Each of a robot's two largest joint drives has a small shaft that links an outer-rotor motor to the first sun gear. Depths run from the front face of the front bearing toward the motor.

- Two ball bearings, 8 x 16 x 5, at 0 to 5 and 13.6 to 18.6 mm. Their internal clearance must not be squeezed out.
- Rotor hub: bore Ø7.96, at 18.6 to 23.7 mm; the shaft ends in it at 22.9 mm.
- Sun gear: hollow shank Ø4.42 (bore Ø2.5), from −1 to 5 mm.
- A Ø2 rod from the joint's output runs through the middle at another speed. Its magnet holder, Ø4 at the mouth and Ø3 beyond, reaches 3 mm into the motor end.
- Planet plate in front: its bore is Ø10.2.
- Torque up to 1.1 N m, either way; 1,530 rpm.
- Greased and enclosed. 2,000 a year.

Torque hardly matters here: in a Ø7.98 x Ø4.4 tube, 1.1 N m gives 1,100/90 = 12 MPa. The press fit of the sun gear decides the material. Its 0.02 mm of interference puts about 250 MPa on the bore and, by the thick-ring formula, some 470 MPa of hoop stress in a wall only 1.8 mm thick. With the pressure, that makes an equivalent stress of some 630 MPa. Hence 42CrMo4, quenched and tempered to a yield of 900 MPa; annealed, it would give way. That fit holds roughly 5 N m at a friction of 0.12.

One outside diameter, 7.98 mm, serves everything. In the 8 mm bearings it leaves 0.02 mm for retaining compound, or 0.012 mm in the front one, where the gear's shank swells the shaft by 0.008 mm, so the inner rings aren't stretched. A bearing's bore may be 0.008 mm under size, so 7.98 mm is the most that the shaft may measure before the gear goes in. In the Ø7.96 rotor hub it is a press fit. The shaft can thus be turned in one cut up to a Ø9.6 collar, 1 mm thick, which stops the front bearing and clears the planet plate.

The bore is one straight reamed hole. At Ø4.4 it takes the gear's shank at the front and clears the Ø4 magnet holder by 0.2 mm all round at the back. The finished shaft is blackened.

The part in FreeCAD (millimetres):

```python
"""Large rotor shaft. z = 0 is the front of the drive's housing cap: the front bearing's front face lies at z = -29, and the motor toward -z."""

import FreeCAD as App
import Part
from FreeCAD import Vector

LEAD_IN = 0.3
BOND = 0.02
MAGNET = 1.5
DRIVER_T = 1
ENCODER_GAP = 2
SUN_SHANK = 4.4

length = 65
gear_end = 29
rotor_bearing = (8, 16, 5)  # bore, outside, width
room = 8.6  # from the driver board's back to the cover's outside
board = length - room
bell_back = board - DRIVER_T - ENCODER_GAP - MAGNET

r, collar, bore = (rotor_bearing[0] - BOND) / 2, rotor_bearing[0] / 2 + 0.8, SUN_SHANK / 2
rotor_shaft_profile = [
    Vector(bore, 0, 1 - gear_end - LEAD_IN),
    Vector(bore + LEAD_IN, 0, 1 - gear_end),
    Vector(collar, 0, 1 - gear_end),
    Vector(collar, 0, -gear_end),
    Vector(r, 0, -gear_end),
    Vector(r, 0, -bell_back + LEAD_IN),
    Vector(r - LEAD_IN, 0, -bell_back),
    Vector(bore, 0, -bell_back),
]
half_section = Part.Face(Part.makePolygon(rotor_shaft_profile + rotor_shaft_profile[:1]))
shaft = half_section.revolve(Vector(0, 0, 0), Vector(0, 0, 1), 360)

result = shaft
Part.show(result)
```
